The removable bottom of a pool robot's dirt basket joins a mesh-walled frame to the suction inlet, and must come off by hand for emptying; 100,000 a year. From the inlet's centre, a collar 184.6 x 32.6 mm and 6 high stands on a shoulder that bears the basket, the frame's walls lie 110 mm to each side, 32 ahead and 39 behind, and hull ribs leave 113, 35 and 42.8 mm, the rear ones standing only at 63 mm to each side. The frame has 12 mm wide barbs, two in front at 45 mm each side, 12 mm above its foot and 1.7 proud, and one at the middle of the rear, 21 mm up and 2.5 proud; a silicone flap 1.5 mm thick with four 3.2 mm holes at 50 mm pitch, held down by a welded bar 2.2 mm thick, has to hang over the incoming water, and a full wet basket weighs about 20 N.

Water pressure in the basket pushes its walls outward, so the tray's rim and two front ears stand outside the frame. Pressure then seats the barbs harder in their windows. PP suits this, as it bends often without cracking and doesn't mind chlorine.

At the rear a tongue 20 mm wide and 2 thick catches the third barb. Pulling its tip, 32 mm above the rim, has to clear 1.2 mm at the barb, 15 mm above the rim: a strain of 3 x 2 x 1.2 x 32 / (15² x (3 x 32 - 15)) = 1.26 % at the root. Beside the window only 7.4 of the 20 mm are left, and there it is at most 1.26 x 22/32 x 20/7.4 = 2.3 %, which PP bears many times. The rim leans out by 0.8 mm there, so that the tray can swing down about its front ears.

A chimney slips over the collar with about 0.35 mm a side and rises to 32 mm above the shoulder, so the first 0.2 litres of settled dirt lie below its mouth. The mouth is 180 x 24 mm. Four pegs ahead of it locate the flap. Slides form the windows in ears and tongue.

The model, in build123d:

```python
"""Basket tray. The basket's floor, with the chimney that slips over the inlet's collar. Its rim and two front ears lie outside the frame, so that pressure in the basket
only seats the walls and their barbs harder. Pulling its latch at the rear lets it swing down and off.
x runs across, y to the rear and z up from the pool's floor: the inlet's centre is at x = 0, y = 82, and the shoulder at z = 32."""

from math import radians, tan
from build123d import *

LEAN = tan(radians(1))  # usual draft
SLIM = tan(radians(0.6))  # draft of ribs, bores and long cores
GATE_ROOM = 0.6
GAP = 0.3
PEG_D = 3
FLAP_BAR_T = 2.2
FLAP_SQUEEZED = 1.3
INLET_HALF = 90
INLET_Y = (68, 96)
INLET_TOP = 32
BASKET_HALF = 110
BASKET_Y = (50, 121)
BASKET_T = 2.4
BASKET_Z = INLET_TOP + BASKET_T
CHIMNEY_Z = 64
FLAP_PEGS = (-75, -25, 25, 75)
FLAP_PEG_Y = 68.5
TRAY_RIM_H, TRAY_RIM_T, TRAY_FLARE = 6, 2.2, 0.8  # the tray's rim encloses the frame; at the rear it leans out, so that the tray can swing
TRAY_OUT = GAP + TRAY_RIM_T
TRAY_BARBS = (-45, 45)
TRAY_CATCH = 12
BARB_HALF = 6
FLAP_SPAN = 24
TONGUE_HALF, TONGUE_H, TONGUE_CATCH = 10, 38, 21  # the tray's latch
Z = Vector(0, 0, 1)


def slab(x0, x1, y0, y1, z0, z1):
    return Solid.make_box(abs(x1 - x0), abs(y1 - y0), abs(z1 - z0), Plane((min(x0, x1), min(y0, y1), min(z0, z1))))


def post(at, way, d, length, lean=0.0):
    """A round boss or pin, d across at its start, that grows by lean a side for each mm."""
    plane = Plane(at, z_dir=way)
    return Solid.make_cone(d / 2, d / 2 + lean * length, length, plane) if lean else Solid.make_cylinder(d / 2, length, plane)


def rounded(half, y0, y1, z, r, grow=0.0):
    """A rectangle with round corners, centred in x, at height z."""
    wire = Wire.make_polygon([(x * (half + grow), y, z) for x, y in ((1, y0 - grow), (1, y1 + grow), (-1, y1 + grow), (-1, y0 - grow))])
    face = Face(wire)
    return face.fillet_2d(max(r + grow, 0.5), face.vertices()).outer_wire()


def ruled(*wires):
    return Solid.make_loft(wires, ruled=True)


def upright(wire, height):
    return Solid.extrude(Face(wire), Z * height)


def tapered(half, y0, y1, z0, z1, r, lean, grow=0.0):
    """A drafted block with round corners: these sizes at z0, growing by lean toward z1."""
    return ruled(rounded(half, y0, y1, z0, r, grow), rounded(half, y0, y1, z1, r, grow + lean * abs(z1 - z0)))


def ridge(points, half):
    """A side profile of (y, z) corners, half wide each way from x = 0, with draft toward both ends."""
    face = Face(Wire.make_polygon([(0, y, z) for y, z in points]))
    face = face if face.normal_at().X > 0 else -face
    one = ruled(face.outer_wire(), Pos(half, 0) * face.outer_wire().offset_2d(-half * SLIM, Kind.INTERSECTION))
    return one.fuse(one.mirror(Plane.YZ))


def peg(at, way):
    """A peg that locates a flap, and to which its bar is welded."""
    return post(at, way, PEG_D, FLAP_SQUEEZED + FLAP_BAR_T)


def chimney(sunk):
    return tapered(INLET_HALF, *INLET_Y, INLET_TOP - bool(sunk), CHIMNEY_Z - sunk, 8, -LEAN, 2.65 + BASKET_T - sunk)


def tongue_profile(depth):
    """The tray's latch from the side, so deep behind its inner face: it stands on the rim, and its tip leans out for the finger."""
    y, knee, top = BASKET_Y[1] + GAP + TRAY_FLARE + depth, BASKET_Z + TONGUE_H - 9, BASKET_Z + TONGUE_H
    return [(y, BASKET_Z + TRAY_RIM_H - 1), (y + 0.25, knee), (y + 2, top)]


def tray_rim(sunk):
    """The outside of the tray's rim or, sunk by its thickness, the inside."""
    (front, rear), grow = BASKET_Y, TRAY_OUT - sunk
    foot = rounded(BASKET_HALF, front, rear, BASKET_Z if sunk else INLET_TOP, 7, grow - 0.15 * (not sunk))
    return ruled(foot, rounded(BASKET_HALF, front, rear + TRAY_FLARE, BASKET_Z + TRAY_RIM_H, 7, grow + 0.1 * bool(sunk)))


def tray_windows():
    """For the frame's barbs: in the latch, and in the two front ears."""
    window = lambda x, y, way, catch, deep: slab(x - BARB_HALF - GAP, x + BARB_HALF + GAP, y, y + way * 5, BASKET_Z + catch - deep, BASKET_Z + catch + 0.1)
    return [window(0, BASKET_Y[1], 1, TONGUE_CATCH, 5), *(window(x, BASKET_Y[0], -1, TRAY_CATCH, 4.6) for x in TRAY_BARBS)]


front, low, top = BASKET_Y[0], BASKET_Z + TRAY_RIM_H - 1, BASKET_Z + TRAY_CATCH + 3.5
ear = [(front - GAP - 0.15, low), (front - GAP - 0.25, top - 1.5), (front - GAP - 0.9, top), (front - TRAY_OUT + 0.15, top), (front - TRAY_OUT + 0.05, low)]
with BuildPart() as tray:
    add(tray_rim(0))
    chamfer(tray.edges().group_by(Axis.Z)[0], 1.2)
    add(tray_rim(TRAY_RIM_T), mode=Mode.SUBTRACT)
    add([Pos(x, 0) * ridge(ear, TONGUE_HALF) for x in TRAY_BARBS])
    add(ridge([*tongue_profile(0.05), *tongue_profile(2)[::-1]], TONGUE_HALF))
    add(tray_windows(), mode=Mode.SUBTRACT)
    add(Pos(BASKET_HALF, sum(BASKET_Y) / 2) * tapered(GAP + GATE_ROOM, -6, 6, BASKET_Z, BASKET_Z + TRAY_RIM_H, 0.5, LEAN), mode=Mode.SUBTRACT)  # room for the frame's gate mark
    add(chimney(0))
    mouth = FLAP_PEG_Y + 4.5
    add([chimney(BASKET_T), upright(rounded(INLET_HALF, mouth, mouth + FLAP_SPAN, CHIMNEY_Z - 5, 8), 6)], mode=Mode.SUBTRACT)
    add([peg((x, FLAP_PEG_Y, CHIMNEY_Z), Z) for x in FLAP_PEGS])

result = tray.part
```
